- Keeps a backpack's soft film off a hot compressor head, and leads a fan's air over it.
- Datum: the centre of the fan, on a plywood board. X runs away from the compressor, Y up.
- Fan: 60 x 60 x 15 mm, blowing away from the board.
- Compressor head: enters from the -X side as far as X = 4, between Y = -13 and 25, and 25 to 63 mm above the board. Its intake filter reaches X = 2 and stands out below the head, to Y = -25.
- The compressor's motor lies beside the head and runs upwards; it needs the same air. A hot hose leaves the head upwards.
- Room: another plate passes 80 mm above the board.
- The compressor shakes on rubber feet.
- 10 a year.

The guard is a hood with three sides missing. It is open to the board, to the compressor and upwards, so the head and its hose pass freely and the air has one way to go: over the head and up along the motor. A 16 mm bevel between the lower wall and the roof helps to turn it. The roof is 69 mm high, which leaves 4.4 mm over the shaking head and 11 mm under the plate. The walls stand 2.4 mm off the fan. For ten a year I print it in ASA, which takes warmth better than PLA, with walls of 1.6 mm. It is printed on its roof, so the large open side faces up. The feet then stand out 12.5 mm from the walls, 65 mm above the bed, and need support under them. Two feet, 4 mm thick, take screws outside the fan.

The model, in CadQuery:

```python
"""Compressor guard. Keeps the bag off the hot head, and turns the fan's air up along the motor."""

import cadquery as cq

GUARD, GUARD_WALL, GUARD_BEVEL = (-26, 34, -34, 36, 69), 1.6, 16  # about the fan: from and to across, from and to up, height
GUARD_SCREWS = [(GUARD[1] + 6, 22), (0, GUARD[2] - 6)]
CASE_FLANGE_T = 4

x0, x1, y0, y1, high = GUARD
guard = (
    cq.Workplane("YZ", origin=(x0, 0, 0))
    .polyline([(y0, 0), (y1, 0), (y1, high), (y0 + GUARD_BEVEL, high), (y0, high - GUARD_BEVEL)])
    .close()
    .extrude(x1 - x0)
    .faces("<X or >Y or <Z")
    .shell(-GUARD_WALL, kind="intersection")
)
flanges = (
    cq.Workplane("XY")
    .pushPoints(GUARD_SCREWS)
    .rect(13, 13)
    .pushPoints(GUARD_SCREWS)
    .circle(2)
    .extrude(CASE_FLANGE_T)
)

result = guard.union(flanges)
```
